This part carries the thrust of an electric cylinder from its piston out to the load: 513 N either way, up to 5 kN in a crash, at 500 mm/s through a lined bush of 30 mm bore and a wiper, in paper dust. Measured from its front end, where a rod end with an M24 x 1.5 thread 18 mm long screws in, the piston's face lies at 333 mm; the piston has a nose 18 mm long with the same thread and a 24.98 mm pilot 3 mm long. A 12 mm ball screw reaches in from the piston end, its tip steadied by a plastic bush of 21.7 mm that slides along the inside, and the trapped air must get out into the barrel; 800 are made a year.

The inside has to be a smooth running surface as well as the outside, so I start from C45 cylinder tube, sold with a finished 22 mm bore. That leaves the tip bush 0.3 mm of play. Tube walls are uneven, so the outside is turned true to the bore, then ground to 29.93 mm and hard chromed to 30 f7 against dust and wear.

Both ends have M24 x 1.5 threads with a relief behind them. The piston end also has a 25 mm pilot bore 3.5 mm deep, because a thread alone would not centre the rod on the piston. Behind the relief a short taper leads the tip bush back into the bore.

At the pilot bore the wall is down to 2.5 mm, or 213 mm², so 5 kN gives 23 MPa.

A 2 mm hole in the rear relief, just beyond the piston's nose, lets the air out into the barrel.

CAD program (CadQuery, mm):

```python
"""Rod."""

import cadquery as cq

COVER_T = 20
BARREL_L = 320
LEAD_IN = 0.5
EDGE = 0.3
SPIGOT_L = 3
BOSS_L = 22
BUFFER_T = 6
BUFFER_SUNK = 3
RECESS_Z = BUFFER_SUNK - SPIGOT_L
STROKE = 250  # what the barrel has room for
OVERRUN = 11
PISTON_L = BARREL_L - 2 * (BUFFER_T - RECESS_Z) - STROKE - 2 * OVERRUN
ROD_D, ROD_PLAY = 30, 0.07  # f7 once it is chromed
ROD_BORE = 22  # H8, as the cylinder tube is sold
ROD_SHOWN, ROD_OUT = 64, 40  # length before the boss
ROD_PILOT_D = 25
ROD_PILOT_L = 3
END_THREAD = 24
END_PITCH = 1.5
END_SOCKET_L = 19
END_RELIEF_W = 3.15
ROD_VENT_D, ROD_VENT_BACK = 2, END_SOCKET_L + END_RELIEF_W / 2  # the air in the rod passes here, not through the nut
END_SOCKET_RELIEF_D = 24.4
BARREL_Y = COVER_T
BLOCK_Y = BARREL_Y + BARREL_L
REAR_STOP_Y = BLOCK_Y + RECESS_Z - BUFFER_T
HOME_Y = REAR_STOP_Y - OVERRUN - PISTON_L
PISTON_Y = HOME_Y - ROD_OUT
ROD_Y = -BOSS_L - ROD_SHOWN
ROD_L = PISTON_Y - ROD_Y
ROD_OUTLINE = [(ROD_D - ROD_PLAY - 2 * EDGE, 0), (ROD_D - ROD_PLAY, 0.8), (ROD_D - ROD_PLAY, ROD_L - EDGE), (ROD_D - ROD_PLAY - 2 * EDGE, ROD_L)]


def turned(outline, bore=0):
    """Half section between an outline and a plain bore, revolved about z."""
    closing = [(bore, outline[-1][1]), (bore, outline[0][1])]
    points = [(d / 2, z) for d, z in [*outline, *closing]]
    return cq.Workplane("XZ").polyline(points).close().revolve(360, (0, 0, 0), (0, 1, 0))


def band(outer, inner, z, width):
    """A plain ring or groove."""
    return turned([(outer, z), (outer, z + width)], inner)


def rod_sockets(thread_d):
    """The rod's front and rear bores, each from its mouth inward, with the threads at that diameter; the rear one ends in a lead-in for the tip bush."""
    mouth, step, end = END_THREAD + 2 * EDGE, ROD_PILOT_L + LEAD_IN, END_SOCKET_L + END_RELIEF_W
    return ([(mouth, 0), (thread_d, (mouth - thread_d) / 2), (thread_d, end)],
            [(d, ROD_L - z) for d, z in ((ROD_PILOT_D + 2 * LEAD_IN, 0), (ROD_PILOT_D, LEAD_IN), (ROD_PILOT_D, step),
                                         (thread_d, step + (ROD_PILOT_D - thread_d) / 2), (thread_d, end), (END_THREAD - END_PITCH, end), (ROD_BORE, end + 1))])


ROD_RELIEFS = (END_SOCKET_L, ROD_L - END_SOCKET_L - END_RELIEF_W)

rod = turned(ROD_OUTLINE, ROD_BORE)
for socket, z in zip(rod_sockets(END_THREAD), ROD_RELIEFS):
    rod = rod.cut(turned(socket)).cut(band(END_SOCKET_RELIEF_D, 0, z, END_RELIEF_W))

# the vent goes through the +y wall only
vent = cq.Workplane("XZ", origin=(0, 0, ROD_L - ROD_VENT_BACK)).circle(ROD_VENT_D / 2).extrude(-ROD_D / 2)
rod = rod.cut(vent)

result = rod
```
